In a roof-cleaning head, a square-cut steel column joins the thin top deck to the drive housing below. The deck must not flex where the column meets it. Design the stiffener that stands on each side of the column.
- Column: 45 mm wide, 109 mm from the housing's top to the deck's underside.
- Deck: 4 mm steel, clear for 100 mm out from the column's side. Its rear edge is bent down into a wall that is bolted at both ends to the machine carrying the head, so the deck can't shift sideways.
- Housing top: flat for 34 mm out from the column's side.
- Load: a 6 kg motor stands on the deck above the column, its middle about 100 mm up. A sideways jolt of 1 g makes 59 × 0.1 = 6 N m at the deck.
- Outdoors and wet.
- Two per head, 300 a year.

The 6 N m should leave the deck over a wide base. On the column alone it acts over 45 mm, as a pair of 133 N forces on 4 mm sheet. A plate 52 mm wide at the top on each side spreads the base to 149 mm, and the pair falls to 40 N.

The housing end needs less: the deck holds the column's top sideways, so at most half of the 6 N m reaches the housing. Over 45 + 2 × 12 = 69 mm, 3 N m is a pair of about 43 N, so the foot is only 12 mm wide and stays well inside the flat. Between them the free edge rises in a hollow curve of 150 mm radius, then runs straight up for the last 45 mm.

The plate is the column's full 109 mm height, so it can be welded along three edges: column, deck and housing. It is laser-cut from 4 mm S235, the deck's own thickness. Bare, it would rust in the wet, so it is painted with the frame after welding. It is flat and has no holes, so the same piece serves both sides.

CAD program (CadQuery, mm):

```python
"""Gusset."""

import cadquery as cq

DECK_Z = 210
PLATE = 4
UNDER_DECK = DECK_Z - PLATE
GUSSET_FOOT = 12
GUSSET_W = 52
GUSSET_KNEE = 64
GUSSET_R = 150
BOX_TOP = 97
COLUMN_L = UNDER_DECK - BOX_TOP

gusset = (
    cq.Workplane("XY")
    .moveTo(0, 0)
    .lineTo(GUSSET_FOOT, 0)
    .radiusArc((GUSSET_W, GUSSET_KNEE), GUSSET_R)
    .lineTo(GUSSET_W, COLUMN_L)
    .lineTo(0, COLUMN_L)
    .close()
    .extrude(PLATE / 2, both=True)
)

result = gusset
```
